A crank at each end of a toy's crankshaft swings its legs: 200,000 a year. Depths run outward from the toy's middle plane along the crank axis.

The shaft is a brass hexagon, 3 mm across flats, ending 16.8 mm out. The gear's hub on it ends at 9.0. The gear case offers a 6.2 mm bearing from 12.1 to 15.3, in which your piece has to run. Outside the case two slotted levers, 18.4 to 20.6 and 21.3 to 23.5, take their motion from it. Their slots are 4.7 mm wide, their arms 27.5 mm long, and each must swing 10° both ways. The body shell leaves room to 26 mm.

It turns at 30 rpm with up to 0.12 N m. A child who forces a leg back from the end of its stroke can put 155 N on the outer lever. Indoor use, light grease.

27.5 mm × sin 10° sets the throw at 4.75 mm. I mould the crank in PA66 with 50% glass fibre. Acetal would slide better in bearing and slots, but is too weak for a forced leg.

A hub of 6 mm fills the case's bearing and stops 0.2 mm short of the gear's hub. Its hexagonal hole, 2.98 mm across flats, presses on the shaft and fixes the pin's angle. The hole is blind, so 1 mm of the disc closes over the shaft's end. The disc is 15 mm across and 2.2 thick, and leaves 0.6 mm to the first lever.

The pin, 4.5 mm at its root and ending at 24.0, serves both levers. A 1.6 mm core evens out its wall, and a 0.4 mm fillet eases its root.

The 155 N sets the material. It acts 4.2 mm beyond the fillet: 155 × 4.2/8.9 mm³ = 73 MPa, above acetal's yield. The disc fares no better where it leaves the hub, 5.7 mm below the load: 155 × 5.7/11.1 mm³ = 80 MPa. Normal walking is far below that, but in the forced case an acetal crank would exceed its 65 MPa by nearly a quarter. PA66 with 50% glass fibre bears about 150 MPa even when moist, nearly twice the 80. It stretches less, so the hexagonal hole is only 0.02 mm tighter than the shaft, which stretches it by 0.7%. The 0.06 mm that suits acetal would be 2%, close to breaking. The forced case still needs a test. So does wear: even in grease, glass fibre scours the levers' slots and the case's bearing more than acetal does.

The part in OpenSCAD (millimetres):

```openscad
// Crank, moulded in PA66 with 50% glass fibre.

$fn = 96;

DRAFT = 0.7;
BOSS_DRAFT = 0.5;
PLAY = 0.2;
LEAD = 0.4;
FILLET = 0.4;
OUTPUT_HUB = 9;
THROW = 4.75;
CRANK_PIN_D = 4.5;
CRANK_HUB_D = 6;
HEXAGON = 3;
CRANKSHAFT = 33.6;
CRANK_DISC = [15.6, 17.8];
BEARING_Y = 23.7;

inner = CRANK_DISC[0];
outer = CRANK_DISC[1];

// The corner between a drafted boss and the disc, from the disc up.
function root(d, fillet) =
    let (x = d / 2 - fillet * tan(BOSS_DRAFT) + fillet / cos(BOSS_DRAFT), steps = 16)
    fillet > 0
        ? [for (i = [0 : steps])
            let (a = 270 - i * (90 - BOSS_DRAFT) / steps)
            [x + fillet * cos(a), fillet + fillet * sin(a)]]
        : [[d / 2, 0]];

// A round boss along z that narrows to a chamfered end; its foot sinks into the disc.
module boss(length, d, fillet = 0) {
    foot = 1;
    corner = root(d, fillet);
    rotate_extrude()
        polygon(concat(
            [[0, -foot], [corner[0][0], -foot]],
            corner,
            [
                [d / 2 - (length - LEAD) * tan(BOSS_DRAFT), length - LEAD],
                [d / 2 - length * tan(BOSS_DRAFT) - LEAD, length],
                [0, length]
            ]
        ));
}

// A round hole along z that widens as it goes.
module drafted_hole(length, d) {
    cylinder(h = length, r1 = d / 2, r2 = d / 2 + length * tan(DRAFT));
}

difference() {
    union() {
        translate([0, 0, inner])
            cylinder(h = outer - inner, d = 2 * THROW + CRANK_PIN_D + 1);
        translate([THROW, 0, outer])
            boss(BEARING_Y + 0.3 - outer, CRANK_PIN_D, FILLET);
        translate([0, 0, inner])
            mirror([0, 0, 1])
                boss(inner - OUTPUT_HUB - PLAY, CRANK_HUB_D);
    }
    translate([THROW, 0, outer + 0.5])
        drafted_hole(8, 1.6);
    // a light press, as glass-filled nylon stretches little
    cylinder(h = CRANKSHAFT / 2, r = (HEXAGON - 0.02) / 2 / cos(30), $fn = 6);
}
```
